A low robot lifts 1,000 kg on scissors driven by one horizontal screw. This part is the base of that lift, within a welded steel chassis. Datum: lift axis, x across, y aft, mm.

- Sits in the 5 mm chassis floor, flush below, between ribs 236 apart. Toward the rear posts it passes under both ribs, through notches at y 153 to 197 that reach 12 above its underside. A cross rib stands on it at y −154 to −146.
- Two pedestals: dowels (±94, −88); M8 at y −120, −56, −40.
- Two rails, x ±89: M5 at y 52, 112, 172.
- Screw housing: M8 at (±72, 195), (±98, 195), (±98, 236); dowels (±72, 236).
- Tail bearing: M6 at (±32, 45).
- Camera bracket: M5 at (±58, ±14), with a 55 mm view down the axis.
- Four 25 mm guide posts at (±172, 175), (±206, −196); feet 64 across, M5 on a 51 circle.
- All seats in one plane after welding.
- 23.4 kN pulls pedestals and housing apart.
- 400 a year.

The seats must share one plane, and welding will pull any plate out of flat. So I laser-cut the bed from 12 mm S355, weld it in, stress-relieve the chassis and mill the seats down to 9 in one set-up. Threads, dowel holes and post pilots follow in one jig.

The outline fills the gap between the ribs with 0.2 to spare and grows four round ears, R33, for the posts. Each ear gets its own 70 mm milled spot for a 64 mm foot. The main milled field starts 7 behind the cross rib, so the cutter clears rib and weld. Two strips 30 wide on the centreline stay at 12: they carry the clamps, through two 9 mm holes, while everything round them is cut.

The camera looks through a 60 mm hole. That is also the narrowest section for the thrust: 23,400 / (176 × 9) = 15 MPa on average. The ribs share the bending from the raised screw.

The part in build123d (millimetres):

```python
"""Lift bed. All the seats of the lift lie on this one plate, and are milled together in the welded chassis."""

import math
from build123d import *

CLEARANCE = 30
BED_HALF, BED_REAR, BED_T, CAMERA_HOLE = 118, 272, 9, 60
BED_EAR_R, BED_NECK, BED_FRONT_NECK = 33, 44, (-204, -164)
BED_Z = CLEARANCE + BED_T
BED_STOCK, BED_LANDS, BED_LAND_W, BED_TOOLING = 12, [(-68, 0), (63, 140)], 30, [(0, -50), (0, 100)]  # the lands stay unmilled
BED_MILLED_HALF, BED_MILLED_YS, BED_SPOT_D, BED_CUTTER = 110.5, (-139, 263), 70, 32  # the cutter stays clear of the ribs and their welds
LOAD_Z = 335
TABLE_T = 15
RUBBER_T = 4
TABLE_Z = LOAD_Z - RUBBER_T - TABLE_T
RING_H = 22
RING_STEP = 4
CARRIER_T = 20
CARRIER_TOP = TABLE_Z - RING_H - RING_STEP
CARRIER_Z = CARRIER_TOP - CARRIER_T
LINK_L = 250
INNER_X = 72
OUTER_X = 89
FIXED_Y = -88
RAIL_Y = 42
RAIL_YS = (10, 70, 130)
BLOCK_H = 28
CLEVIS_SLOT = 16
CLEVIS_PIN_H = 20
PEDESTAL_W = 28
FOOT_HOLE_YS = (-32, 32, 48)
PEDESTAL_X = INNER_X + (CLEVIS_SLOT + PEDESTAL_W) / 2
DOWEL_D = 10
PIN_H = BLOCK_H + CLEVIS_PIN_H
LOW_Z, HIGH_Z = BED_Z + PIN_H, CARRIER_Z - CLEVIS_PIN_H
LINK_TURN = math.degrees(math.asin((HIGH_Z - LOW_Z) / LINK_L))
SLIDE_Y = FIXED_Y + LINK_L * math.cos(math.radians(LINK_TURN))
OVERRUN_UP = 1.5
CROSSBAR_T = 48
CROSSBAR_FRONT = 30
NUT_L = 62
NUT_FLANGE_T = 12
NUT_Y = SLIDE_Y - CROSSBAR_FRONT + CROSSBAR_T
STOP_Y = round(NUT_Y + NUT_FLANGE_T - NUT_L - OVERRUN_UP, 1)
STOP_NUT = (20, 38, 16)
TAIL_Y = round(STOP_Y) - STOP_NUT[2] - 1
TAIL_T = 12
TAIL_HOLES = 64
HOUSING_Y = 186
HOUSING_BOLT_XS = (72, 98)
HOUSING_BOLT_YS = (9, 50)
FRONT_GUIDE = (206, -196)
REAR_GUIDE = (172, 175)
GUIDE_D = 25
GUIDE_PCD = 51
CAMERA_FEET = (116, 28)
CLEAR = {3: 3.4, 4: 4.5, 5: 5.5, 6: 6.6, 8: 9, 10: 11}
LEAD_IN = 0.5
SIDES = (1, -1)
TOP = (Align.CENTER, Align.CENTER, Align.MAX)
CUT = Mode.SUBTRACT


def polar(radius, turn):
    return radius * math.cos(math.radians(turn)), radius * math.sin(math.radians(turn))


def ring_of(radius, count, start=0, at=(0, 0)):
    return [(at[0] + x, at[1] + y) for x, y in (polar(radius, start + k * 360 / count) for k in range(count))]


def four(size, at=(0, 0)):
    return [(at[0] + sx * size[0] / 2, at[1] + sy * size[1] / 2) for sx in SIDES for sy in SIDES]


def two(apart, at=(0, 0)):
    return [(at[0] + s * apart / 2, at[1]) for s in SIDES]


def spots(place, points, z=0, flip=False):
    """Places for screws at points of a piece that stands at place."""
    return [place * Location((x, y, z), (180 * flip, 0, 0)) for x, y in points]


HERE = Location()
GUIDES = [(s * x, y) for x, y in (REAR_GUIDE, FRONT_GUIDE) for s in SIDES]
GUIDE_HOLES = ring_of(GUIDE_PCD / 2, 4)
GUIDE_SCREWS = [(x + dx, y + dy) for x, y in GUIDES for dx, dy in GUIDE_HOLES]
HOUSING_BOLTS = [(s * x, y) for s in SIDES for x, y in ((HOUSING_BOLT_XS[0], HOUSING_BOLT_YS[0]), *((HOUSING_BOLT_XS[1], y) for y in HOUSING_BOLT_YS))]
HOUSING_DOWELS = two(2 * HOUSING_BOLT_XS[0], (0, HOUSING_BOLT_YS[1]))
TAIL_SCREWS = two(TAIL_HOLES, (0, TAIL_Y - TAIL_T / 2))


def holes(d, points):
    """Round holes in the sketch at hand."""
    with Locations(*points):
        Circle(d / 2, mode=CUT)


def bore(d, depth, places, lead_in=0):
    """Holes that run down the z of each place, in the part at hand."""
    with Locations(*places):
        Cylinder(d / 2, depth, align=TOP, mode=CUT)
        if lead_in:
            Cone(d / 2, d / 2 + lead_in, lead_in, align=TOP, mode=CUT)


def rounded(corners, radii):
    with BuildSketch() as outline:
        Polygon(*corners, align=None)
        for corner, radius in zip(corners, radii):
            if radius:
                fillet(outline.vertices().sort_by_distance(corner)[0], radius)
    return outline.sketch.face()


def bed_outline(gap=0):
    """The plate between the spine ribs, with an ear for each guide post."""
    (first, last), (x, y) = BED_FRONT_NECK, REAR_GUIDE
    half = [(BED_HALF - 58, last), (BED_HALF - 18, first), (FRONT_GUIDE[0], first), (FRONT_GUIDE[0], last), (BED_HALF, last), (BED_HALF, y - BED_NECK / 2), (x, y - BED_NECK / 2),
            (x, y + BED_NECK / 2), (BED_HALF, y + BED_NECK / 2), (BED_HALF, BED_REAR)]
    radii = [10, 10, 0, 0, 6, 0, 0, 0, 0, 10]
    with BuildSketch() as outline:
        add(rounded(half + [(-x, y) for x, y in half[::-1]], radii + radii[::-1]))
        with Locations(*GUIDES):
            Circle(BED_EAR_R)
        if gap:
            offset(amount=-gap, kind=Kind.INTERSECTION)
    return outline.sketch.face()


def rail_screws(x):
    return [(s * x, RAIL_Y + y) for s in SIDES for y in RAIL_YS]


front, rear = BED_MILLED_YS
with BuildPart() as bed:
    with BuildSketch():
        add(bed_outline(0.2))
        holes(8, [(s * PEDESTAL_X, FIXED_Y + y) for s in SIDES for y in FOOT_HOLE_YS] + [(x, HOUSING_Y + y) for x, y in HOUSING_BOLTS])
        holes(DOWEL_D, two(2 * PEDESTAL_X, (0, FIXED_Y)) + [(x, HOUSING_Y + y) for x, y in HOUSING_DOWELS])
        holes(6, TAIL_SCREWS)
        holes(5, rail_screws(OUTER_X) + four(CAMERA_FEET) + GUIDE_SCREWS)
    extrude(amount=BED_STOCK)
    with BuildSketch(Plane.XY.offset(BED_T)):
        with Locations((0, (front + rear) / 2)):
            RectangleRounded(2 * BED_MILLED_HALF, rear - front, BED_CUTTER / 2)
        for start, end in BED_LANDS:
            with Locations((0, (start + end) / 2)):
                Rectangle(BED_LAND_W, end - start, mode=CUT)
        with Locations(*GUIDES):
            Circle(BED_SPOT_D / 2)
    extrude(amount=BED_STOCK, mode=CUT)
    bore(GUIDE_D, BED_T, spots(HERE, GUIDES, BED_T), LEAD_IN)
    bore(CAMERA_HOLE, BED_STOCK, [Pos(0, 0, BED_STOCK)])
    bore(CLEAR[8], BED_STOCK, spots(HERE, BED_TOOLING, BED_STOCK))

result = bed.part
```
